- A gripper hangs from a quick changer on a robot's tool face. Between the two stays an open gap that collects dust and chips. Fill it.
- Datum: the changer's flat underside, z = 0, a ring from 48 to 72 mm diameter.
- The gripper's bracket faces it at z = -2 mm, with a flat top 70 mm across.
- A steel spigot, 47.94 mm in diameter, passes through the middle and carries all the load. The spigot's upper end seats inside the changer and sets the gap; the filler must not push it off its seat.
- The gap opens fully at every tool change, and the filler should stay on the gripper's spigot.
- Indoor workshop air, occasional splashes. Watertightness is not required.
- One per robot, 1,500 a year.

The filler must follow a 2 mm gap with very little force, so soft foam suits it better than solid rubber. It is a flat ring, cut on a steel-rule die from 3 mm sheet. Closing the changer squeezes it by a third, which keeps it against both faces despite small differences in the gap.

The hole is 46 mm, so the foam stretches by 4% over the spigot, is located by it and holds itself there. A 48 mm hole would slip over more easily. But that is 0.06 mm wider than the spigot, and nothing would grip: when the gripper comes off, the ring could cling to the changer or fall off.

The outside is cut at 69.5 mm, and comes to about 71 mm on the spigot, as the stretch widens it too. That is 0.5 mm inside the changer's rim all round, which leaves the squeezed foam some room to spread, and it still covers the whole top of the bracket. Cut at 71 mm, the outside would widen by about 1.6 mm to 72.6 mm, and that is past the rim.

The model, in FreeCAD:

```python
"""Changer seal, drawn as cut, unsqueezed and unstretched. Here z = 0 is its lower face, which lies on the bracket, 2 mm below the changer's underside."""

import FreeCAD as App
import Part
from FreeCAD import Vector

CHANGER_R = 36
CHANGER_SEAL = 2
SPIGOT_R = 24
FOAM_FREE = 1.5  # foam is so many times thicker than its gap
GRIP, WIDENING = 1, 0.75  # on the radius: the hole is so much smaller than its spigot, and the outside allows so much for the stretch


def band_of(inner, outer, z0, z1):
    base = Vector(0, 0, z0)
    return Part.makeCylinder(outer, z1 - z0, base).cut(Part.makeCylinder(inner, z1 - z0, base))


inner = SPIGOT_R - GRIP
outer = CHANGER_R - 0.5 - WIDENING
z0 = 0
z1 = FOAM_FREE * CHANGER_SEAL

result = band_of(inner, outer, z0, z1)
Part.show(result)
```
